Turning this spindle moves two vise jaws equally, in opposite directions. Measure along its axis from the vise's centre plane.

- A fixed fork at the centre, 6.99 mm thick with a 10 mm opening chamfered 0.3 mm, must hold the spindle lengthwise within 0.01 mm. The spindle is laid in from above.
- Jaw threads are M16 x 1.5 in steel of 30 HRC, left-hand at the drive end and right-hand at the other. They start 4 mm behind the gripping faces, which travel from 0 to 20.5 mm off centre. At least three turns must stay engaged.
- The jaws wind on over the ends, through a 14.4 mm core.
- A hand wrench gives 15 N m. At wide openings a jaw surrounds the spindle's end, yet it must still be turned.
- Each jaw loads its thread with 5.8 kN; half the torque crosses the centre.
- The ends may reach 42 mm from the centre. Quantity: 1,500 a year.

A one-piece spindle needs no key or pin to carry the torque. Turned from 42CrMo4 and hardened to 42 HRC, it is harder than the jaw threads.

The neck is 9 mm in diameter and 7 mm long, which gives 0.01 mm of end play on the fork. Tension is 5,800 / 63.6 = 91 MPa, and 7.5 N m adds 52 MPa of shear. Its 0.5 mm fillets clear the fork's chamfer. The neck and its thrust faces are ground, and it serves as run-out for both threads.

Each thread ends 31.5 mm from the centre. With the jaws fully open, 3.8 turns still engage. Chamfers of 1.1 mm help the jaws start.

A 12 mm hexagon, 6 mm long, forms each end. Its corners are held to 13.8 mm so that the jaws pass. Inside is a 6 mm key socket for when a jaw covers the hexagon. A deeper pilot hole leaves chip room.

CAD program (CadQuery, mm):

```python
"""Spindle. Quenched and tempered to 42 HRC, harder than the jaws' threads; the neck and its thrust faces are ground."""

import math

import cadquery as cq

DEBURR = 0.2
LENGTH = 75
THREAD = 16
HEX_AF, HEX_L, STUB_D = 12, 6, 13.8  # for an ISO 2725 socket; the same at the far end
LEAD_IN = (THREAD - STUB_D) / 2
SOCKET_AF = 6.08  # ISO 4762, 6.02 to 6.14, for an ISO 2936 key: it still reaches in when an open jaw covers the hexagon
SOCKET_DEPTH, PILOT_D, PILOT_DEPTH = 6, 6.2, 8
NECK_D, NECK_L, NECK_R = 9, 7, 0.5

ACROSS_CORNERS = 1 / math.cos(math.pi / 6)  # of a hexagon, per unit across flats

end = cq.Workplane("YZ", origin=(LENGTH / 2, 0, 0))

# thread
spindle = (
    cq.Workplane("YZ", origin=(NECK_L / 2, 0, 0))
    .circle(THREAD / 2)
    .extrude((LENGTH - NECK_L) / 2 - HEX_L)
    .edges("%CIRCLE")
    .chamfer(LEAD_IN)
)

# neck
spindle = (
    spindle.union(cq.Workplane("YZ").circle(NECK_D / 2).extrude(NECK_L / 2))
    .edges(cq.selectors.RadiusNthSelector(0))
    .edges(">X")
    .fillet(NECK_R)
)

# drive
spindle = (
    spindle.union(end.circle(STUB_D / 2).extrude(-HEX_L))
    .edges(">X")
    .chamfer(DEBURR)
    .cut(end.circle(THREAD / 2).polygon(6, HEX_AF * ACROSS_CORNERS).extrude(-HEX_L))
    .copyWorkplane(end)
    .cskHole(PILOT_D, PILOT_D + 2 * DEBURR, 90, PILOT_DEPTH)
    .cut(end.polygon(6, SOCKET_AF * ACROSS_CORNERS).extrude(-SOCKET_DEPTH))
)

result = spindle.mirror("YZ", union=True)
```
